The rear post of a machine's guard stands on a sheet-metal hood, whose 2 mm top can't hold it alone. A tie under the top's side edge has to take the load to the hood's legs.

- The tie fits between a front and a rear leg, whose facing sides are 350 apart. It lies against the underside of the top.
- The post is an aluminium profile, 60 across the machine and 30 deep, flush with the hood's side. Its centre is 155 behind the front leg.
- The post's lower end has two M8 threads, 30 apart across the machine. Its screws come from inside the hood, through tie and top.
- The post is 385 high. Allow a push of 100 N, forward or back, at its upper end.
- There is one on each side; 240 are made a year.

A push of 100 N at 385 puts 38.5 N m into the post's foot. The post stands 195 from the farther leg, so the tie sees up to 38.5 x 195 / 350 = 21.5 N m.

I chose S235 flat bar, 60 x 6. Across the two screw holes 42 of its width remain, with a section modulus of 42 x 6² / 6 = 252 mm³. The stress is 85 MPa, against a yield of 235. A strip of the 2 mm top as wide would reach about 770 and give way.

The bar is as wide as the post, so the whole foot is backed. It is sawn to 350 to fit between the legs. Two 9 holes, 30 apart and 20 forward of the middle, pass the M8 screws. Sawing and drilling are all it needs before it is welded in and powder coated.

The model, in CadQuery:

```python
"""Hood tie. Flat bar under the top's edge, which carries the guard's rear post."""

import cadquery as cq

CLEAR = {3: 3.4, 4: 4.5, 5: 5.5, 6: 6.6, 8: 9, 10: 11}
REAR_Y = 800
TUBE = 50
HOOD_Y = 350
HOOD_SPAN, HOOD_MIDDLE_Y = REAR_Y - HOOD_Y - 2 * TUBE, (HOOD_Y + REAR_Y) / 2
PROFILE = 30
POST_W = 60
REAR_POST_Y = 555

post_y = REAR_POST_Y - HOOD_MIDDLE_Y

tie = (
    cq.Workplane("XY")
    .rect(POST_W, HOOD_SPAN)
    .pushPoints([(-PROFILE / 2, post_y), (PROFILE / 2, post_y)])
    .circle(CLEAR[8] / 2)
    .extrude(6)
)

result = tie
```
